We need the worm for the first gear stage of a small walking toy. It sits on the motor shaft and drives a 24-tooth wheel, module 0.4, at 24:1.

Distances are from the motor's front face, along the shaft:
- Shaft: 2.0 mm diameter, ends at 9.5. A flat 0.75 from the axis covers the last 7.5. The motor's boss ends at 1.6.
- A 4.7 mm axle crosses at 4.0, its axis 4.7 from ours.
- Wheel axis: at 13.3, 6.8 from ours, on the same side. Wheel tip radius 5.15.
- End bearing: a greased polycarbonate notch 2.15 wide, from 16.6 to a closed end at 18.6.

Speed is up to 8,500 rpm. Thrust reaches 1.35 N when the toy's clutch slips. The mould shop has slides but no unscrewing cores. We need 100,000 a year.

A 24:1 ratio on 24 teeth means a single start, with a lead of π x 0.4 = 1.257 mm. I mould it in acetal, which runs well in grease. The mould parts along the axis, so nothing has to unscrew: the 20° flanks release from the shallow helix, except right beside the parting line. There they are undercut by up to 0.035 mm, and the acetal springs over that.

The wheel's tip circle overlaps the thread over about 5.2 mm, so five turns, 6.3 mm, cover it. The thread cannot run the whole length. At its 4.7 mm diameter it would touch the crossing axle (4.7 - 2.35 - 2.35 = 0). A 3.8 mm neck leaves 0.45 mm there. A short band on the neck, beyond the axle, takes the gate.

The bore is 1.95 mm, a light press on the shaft, and its flat carries the torque. A thinner core continues inward to even out the wall. At the far end a 2.0 mm journal runs in the notch, and its smooth tip takes the thrust that points away from the motor.

The model, in CadQuery:

```python
"""Worm. Single right-hand start along z, pressed on the motor's shaft and driven by its flat.
z = 0 is its open end, 2.2 from the motor's front face."""

import math
import cadquery as cq

PLAY = 0.1  # overlap of the shapes that cut the groove and the bore's mouth
DRAFT = 0.5
SLOPE = math.tan(math.radians(DRAFT))
LEAD_IN = 0.3
EDGE_R = 0.15
SHAFT_FLAT = 0.75
FINE = 0.4  # module
WORM_PITCH_R, WORM_TIP_R, WORM_ROOT_R, WORM_GAP = 2.0, 2.35, 1.5, 0.66
WORM_LEAD = math.pi * FINE
WORM_NECK_D, WORM_NECK_L, WORM_TURNS = 3.8, 7.7, 5
WORM_L = WORM_NECK_L + WORM_TURNS * WORM_LEAD
WORM_BAND_Z, WORM_BAND_H = 5.7, 1.2  # a band round the neck takes the gate, in the free room between drive axle and worm wheel
WORM_BORE_D, WORM_BORE_L, WORM_CORE_D, WORM_CORE_L = 1.95, 7.4, 1.3, 12.0
JOURNAL_D = 2.0
JOURNAL_L = 2.2

flank = math.tan(math.radians(20))
turn = cq.Wire.makeHelix(WORM_LEAD, WORM_LEAD, WORM_PITCH_R)
groove = (
    cq.Workplane("XZ")
    .polyline([(r, side * (WORM_GAP / 2 + (r - WORM_PITCH_R) * flank)) for r, side in
               ((WORM_ROOT_R, -1), (WORM_TIP_R + PLAY, -1), (WORM_TIP_R + PLAY, 1), (WORM_ROOT_R, 1))])
    .close()
    .sweep(turn, isFrenet=True)
)

worm = (
    cq.Workplane("XY", origin=(0, 0, WORM_NECK_L))
    .circle(WORM_TIP_R)
    .extrude(WORM_TURNS * WORM_LEAD)
    .rotate((0, 0, 0), (0, 0, 1), 45)
)
for k in range(-1, WORM_TURNS + 1):
    worm = worm.cut(groove.translate((0, 0, WORM_NECK_L + k * WORM_LEAD)), clean=False)

neck = cq.Workplane("XY").circle(WORM_NECK_D / 2).extrude(WORM_NECK_L)
band = (
    cq.Workplane("XY", origin=(0, 0, WORM_BAND_Z - WORM_BAND_H / 2))
    .circle(WORM_TIP_R)
    .extrude(WORM_BAND_H)
)
journal = cq.Workplane("XY", origin=(0, 0, WORM_L)).circle(JOURNAL_D / 2).extrude(JOURNAL_L)
worm = (
    worm.union(neck, clean=False)
    .union(band, clean=False)
    .union(journal, clean=False)
    .edges(">Z")
    .chamfer(LEAD_IN)
)

half_flat = math.sqrt((WORM_BORE_D / 2) ** 2 - SHAFT_FLAT ** 2)
bore = (
    cq.Workplane("XY")
    .moveTo(-half_flat, SHAFT_FLAT)
    .threePointArc((0, -WORM_BORE_D / 2), (half_flat, SHAFT_FLAT))
    .close()
    .extrude(WORM_BORE_L)
)
mouth = cq.Solid.makeCone(WORM_BORE_D / 2 + EDGE_R, WORM_CORE_D / 2 - PLAY, 2 * LEAD_IN)
core = cq.Solid.makeCone(WORM_CORE_D / 2, WORM_CORE_D / 2 - WORM_CORE_L * SLOPE, WORM_CORE_L)

result = worm.cut(bore, clean=False).cut(mouth, clean=False).cut(core, clean=False)
```
